A pool cleaner's floating cable, 11 mm thick and rubber-sheathed, must withstand a 100 N pull without moving its inner connections, and this part presses it into a cradle on the motor case. Two bosses with 2.8 mm pilot holes stand 21 mm apart across the cable, their end faces 0.5 mm below its top; taking the point midway between them as zero, the cradle has ribs under the cable at −6, 0 and 6 mm along it, hollowed so that they press 1.3 mm into the underside of the clamped cable, and a cover leaves 8 mm of height above the bosses. It works in chlorinated water, and the yearly need is 50,000.

Smooth jaws would need a high force on soft rubber, so the clamp bends the cable instead. Two blunt teeth, 1.8 mm deep, stand at −3 and 3 mm, between the cradle's ribs, and push the cable into a shallow wave. With the 0.5 mm that the bosses leave, they press in by 2.3 mm.

If friction alone had to hold 100 N, at 0.4 on two faces, the clamp would press with 125 N. Over the 21 mm span that bends a plain bar of 15 × 3 mm with about 29 MPa. Two ribs on top, 3 mm high, bring it to about 19 MPa and still fit under the cover, as do the screw heads.

I mould it in PP-GF30, which creeps less than plain PP and takes up hardly any water. It is 30 mm long, with two 3.9 mm clearance holes. It fits either way round, but its teeth must face the cable.

CAD program (CadQuery, mm):

```python
"""Cable clamp. Its two teeth press the floating cable between the cradle's ribs.."""

import cadquery as cq

DRAFT = 1.0
CLEAR = 3.9
CABLE = 11
CLAMP_SPAN = 21
CLAMP_PITCH = 6
CLAMP_BAR = 3

length, width = CLAMP_SPAN + 9, 2 * CLAMP_PITCH + 3

bar = (
    cq.Workplane("XY")
    .sketch()
    .rect(width, length)
    .vertices()
    .fillet(3)
    .finalize()
    .extrude(CLAMP_BAR, taper=DRAFT)
)

teeth = (
    cq.Workplane("XY")
    .pushPoints([(-CLAMP_PITCH / 2, 0), (CLAMP_PITCH / 2, 0)])
    .rect(2.2, CABLE)
    .extrude(-1.8, taper=15)
)

ribs = (
    cq.Workplane("XY")
    .workplane(offset=CLAMP_BAR)
    .pushPoints([(0.5 - CLAMP_PITCH, 0), (CLAMP_PITCH - 0.5, 0)])
    .rect(2.2, length - 6)
    .extrude(CLAMP_BAR, taper=2)
)

holes = (
    cq.Workplane("XY")
    .pushPoints([(0, -CLAMP_SPAN / 2), (0, CLAMP_SPAN / 2)])
    .circle(CLEAR / 2)
    .extrude(CLAMP_BAR)
)

result = bar.union(teeth).union(ribs).cut(holes)
```
